The dry motor block of a pool-cleaning robot is closed from below by one cover, 20,000 a year, which must stay tight under 0.3 bar of chlorinated water. From the centre of the housing's flat sealing face (x fore and aft, y across), the housing opens 69 by 256 mm, has a flange 97 by 277 mm with 2.3 mm pilot holes at x ±44.5 and y 0, ±56 and ±112, and is sealed by a bought O-ring of 3 mm cord, 205 mm inside. Leads hang 13 mm below the face, a gear motor 35.8 mm across lies along y with its axis 22 mm above the face and needs support from below near its tail at y −46, where a rib of the housing holds it from above, and the robot's floor is 23.5 mm below, with a screw head on a washer that stands 3.4 mm up from its middle.

Water pressure helps here: 76 × 263 × 0.03 = 600 N pushes the cover against the housing, so ten small screws only have to squeeze the ring.

The groove is in the cover, 4 mm wide and 2.3 mm deep, and squeezes the cord by 23%. It runs inside the screws, so their holes stay on the wet side and need no seals. The flange is 4.3 mm thick, which leaves 2 mm under the groove.

The middle is a tray 18 mm deep. It clears the leads and stays 5.5 mm off the robot's floor and 2.1 mm off the screw head there. At 2.5 mm thick, the tray's floor sees 0.03 × 67² / (2 × 2.5²) = 11 MPa, easy for glass-filled polypropylene. A rib rises from it and cups the motor's tail from below, drawn with 0.03 mm to spare. Under full pressure that gap closes, as the floor alone would rise about 0.03 × 67⁴ / (32 × 5000 × 2.5³) = 0.24 mm. The rib then presses on the motor with roughly 0.03 × 67² / 2 = 67 N, which the motor's steel case and the housing's rib above it can take. The moulding is gated in the middle, so no flow fronts meet on the seal.

CAD program (CadQuery, mm):

```python
"""Motor cover, as it lies in the robot: z is up, and the sealing face is at z = 38 (SEAL_Z), not at the origin."""

import math
import cadquery as cq

WALL = 2.5
LEAST_DRAFT = 0.6
SMALL_CLEAR = 3.3
MOTOR_AT = (0, 60)
BLOCK_X = 37
BLOCK_Y = 130.5
BLOCK_FLOOR = 20
SEAL_Z = 38
FLANGE = 4
FLANGE_X, FLANGE_Y = 48.5, 138.5
GROOVE_DEEP = 2.3
GROOVE_WIDE = 4
CORD_OUT = 1
BLOCK_SCREWS = [(s * 44.5, y) for s in (1, -1) for y in (-112, -56, 0, 56, 112)]
TRACTION_D = 36
SADDLE_Y = -46


def plan(x, y, r, inset=0.0):
    """A rounded rectangle with half sides x and y, moved inward by inset."""
    return cq.Sketch().rect(2 * (x - inset), 2 * (y - inset)).vertices().fillet(r - inset).reset()


def prism(sketch, start, end, draft=0.0):
    """The sketch extruded from level start to level end; it narrows on the way by the draft."""
    return cq.Workplane("XY", origin=(0, 0, start)).placeSketch(sketch).extrude(end - start, taper=draft)


BLOCK_PLAN = (BLOCK_X, BLOCK_Y, 12)
FLANGE_PLAN = (FLANGE_X, FLANGE_Y, 14)


def saddle(root, end):
    """The rib that cups the gear motor's tail from below."""
    grow = 2 * (end - root) * math.tan(math.radians(LEAST_DRAFT))
    rib = (
        cq.Workplane("XY", origin=(0, SADDLE_Y, root))
        .rect(40 + grow, 1.6 + grow)
        .workplane(offset=end - root)
        .rect(40, 1.6)
        .loft(ruled=True)
    )
    tail = (
        cq.Workplane("XZ", origin=(MOTOR_AT[0], SADDLE_Y, MOTOR_AT[1]))
        .circle((TRACTION_D - 0.14) / 2)
        .extrude(5, both=True)
    )
    return rib.cut(tail)


groove = prism(plan(*BLOCK_PLAN, inset=-CORD_OUT - GROOVE_WIDE / 2), SEAL_Z, SEAL_Z - GROOVE_DEEP).cut(
    prism(plan(*BLOCK_PLAN, inset=GROOVE_WIDE / 2 - CORD_OUT), SEAL_Z, SEAL_Z - 3)
)
screws = (
    cq.Workplane("XY", origin=(0, 0, SEAL_Z))
    .pushPoints(BLOCK_SCREWS)
    .circle(SMALL_CLEAR / 2)
    .extrude(-6)
)

cover = (
    prism(plan(*FLANGE_PLAN), SEAL_Z, SEAL_Z - FLANGE - 0.3, 2)
    .union(prism(plan(*BLOCK_PLAN), SEAL_Z - 1, BLOCK_FLOOR, 3))
    .cut(prism(plan(*BLOCK_PLAN, inset=WALL), SEAL_Z, BLOCK_FLOOR + WALL, 3))
    .cut(groove)
    .cut(screws)
    .union(saddle(BLOCK_FLOOR + 1, MOTOR_AT[1] - 10))
)

result = cover
```
